Eight live brass terminals pass through a circuit board and end 2.5 mm above the earthed metal floor of a case. A stray strand or solder ball must not bridge that gap. Design the insulation that lies on the floor.

- Datum: the middle of the terminals' row. They are 6.2 mm across, at y ±9.75, ±21.75, ±41.25 and ±53.25 mm.
- Two cast bosses, 9.6 mm across at the foot, stand in the row at y 31.55 and −31.45.
- Outboard, another boss reaches to 5.3 mm from the row. Inboard, the floor is free for 38 mm; along the row, for 61 mm each way.
- The floor is flat and runs up to about 60 °C.
- It must stay put while the board is lowered in.
- Yearly number: 50,000.

The gap already gives 2.5 mm of air, so this piece only has to stop debris from closing it. A thin film does that and takes little of the height: 0.25 mm of flame-retardant polycarbonate, self-adhesive so that it stays down while the board goes in.

It is 31.5 × 120 mm. Its outboard edge lies 4.7 mm from the row, and its ends run 3.6 mm past the outermost terminals. That leaves 0.6 mm to the neighbouring boss and still 1.6 mm of film outside the terminals. A sheet 0.5 mm wider on that side would leave only 0.1 mm to the boss, closer than a film can be cut and laid, so its edge could ride up on the boss's foot and lift.

The two bosses in the row are cleared by notches 11 mm wide, open to the outboard edge. A closed hole has no room, since the feet of these bosses reach just past that edge. The notches stop about 1 mm short of the terminals on either side, so every terminal still has film under it.

It is cut on a steel-rule die, with 2 mm outer corners and 1 mm corners in the notches.

The part in OpenSCAD (millimetres):

```openscad
// Output sheet. The origin lies on its underside, midway along it and 16 mm from its inboard edge; the terminals' row lies at x = -10.8, and outboard is -X.

$fn = 96;

BOARD_SCREWS = [[-83, 44.8], [-83, -18.2]];
SHEET_T = 0.25;
OUT_PITCH = 31.5;
OUT_YS = [for (k = [0:3]) 60.5 - k * OUT_PITCH];
OUT_MID = (OUT_YS[0] + OUT_YS[3]) / 2;
size = [31.5, 120];
shift = 0.25;  // inboard, so that the outboard edge stays 0.6 clear of the boss
thickness = SHEET_T;
radius = 2;
windows = [for (screw = BOARD_SCREWS) [-16, screw[1] - OUT_MID]];
window = [22, 11];
middle = 0;

module rounded_rect(size, r) {
    offset(r = r)
        square(size - 2 * [r, r], center = true);
}

module cutouts() {
    for (p = windows)
        translate(p)
            rounded_rect(window, 1);
}

linear_extrude(height = thickness)
    difference() {
        translate([shift, middle])
            rounded_rect(size, radius);
        cutouts();
    }
```
